Each lower leg of a 4.6 kg walking robot needs a straight member between its knee piece and its ankle piece. Both pieces have a slit socket, 10.03 mm in bore and 18 mm deep, and the two mouths face each other 112 mm apart. An M3 screw crosses each socket 8 mm inside its mouth, both in the same plane, and draws the socket shut. Two slit collars also grip the member between the sockets. The knee's drive can bend it with up to 9 N m, and every gram here has to be swung at each step. The robot works indoors, and two are needed a year.

Bending at low weight calls for a hollow round section, and the sockets ask for 10 mm outside. I take drawn 6061-T6 tube with a 1 mm wall. Its section modulus is 58 mm3, so 9 N m gives 155 MPa against a yield of about 275 MPa. The piece weighs 11 g.

The length is 112 mm plus two sockets of 18 mm: 148 mm. It is sawn square and drilled across in a jig, with 3.1 mm holes 10 mm from each end, 128 mm apart and parallel. They let the M3 screws through and set how the ankle is turned to the knee. The sockets' grip carries the torque, so the holes needn't fit tightly. They lie inside the sockets, away from the fully loaded free length. The collars clamp on the plain outside and need no holes.

The part in build123d (millimetres):

```python
"""Shin tube."""

from build123d import *

SHIN = 324
PIN_HOLE = 3.1  # for a cross screw through a tube
LEG_TUBE = 10
TUBE_WALL = 1
SOCKET_DEPTH = 18
SOCKET_PIN = 8
SHIN_MOUTH = 96
ANKLE_MOUTH = 116
ON = (Align.CENTER, Align.CENTER, Align.MIN)
X = Vector(1, 0, 0)
Z = Vector(0, 0, 1)


def bore(at, along, d, depth, lead_in=0):
    """A hole in the part being built."""
    with Locations(Plane(at, z_dir=along)):
        Cylinder(d / 2, depth, align=ON, mode=Mode.SUBTRACT)
        if lead_in:
            Cone(d / 2 + lead_in, d / 2, lead_in, align=ON, mode=Mode.SUBTRACT)


def bore_across(middle, along, d, width, lead_in=0):
    """A hole right through, with a lead-in at both mouths."""
    for way in (along, -along):
        bore(Vector(middle) - way * width / 2, way, d, width, lead_in)


def tube(d, length, holes):
    """A drawn tube on z = 0 with cross holes at (height, angle from x)."""
    with BuildPart() as part:
        Cylinder(d / 2, length, align=ON)
        bore((0, 0, 0), Z, d - 2 * TUBE_WALL, length)
        for z, angle in holes:
            bore_across((0, 0, z), X.rotate(Axis.Z, angle), PIN_HOLE, d)
    return part.part


length = SHIN - ANKLE_MOUTH - SHIN_MOUTH + 2 * SOCKET_DEPTH

result = tube(LEG_TUBE, length, [(SOCKET_DEPTH - SOCKET_PIN, 0), (length - SOCKET_DEPTH + SOCKET_PIN, 0)])
```
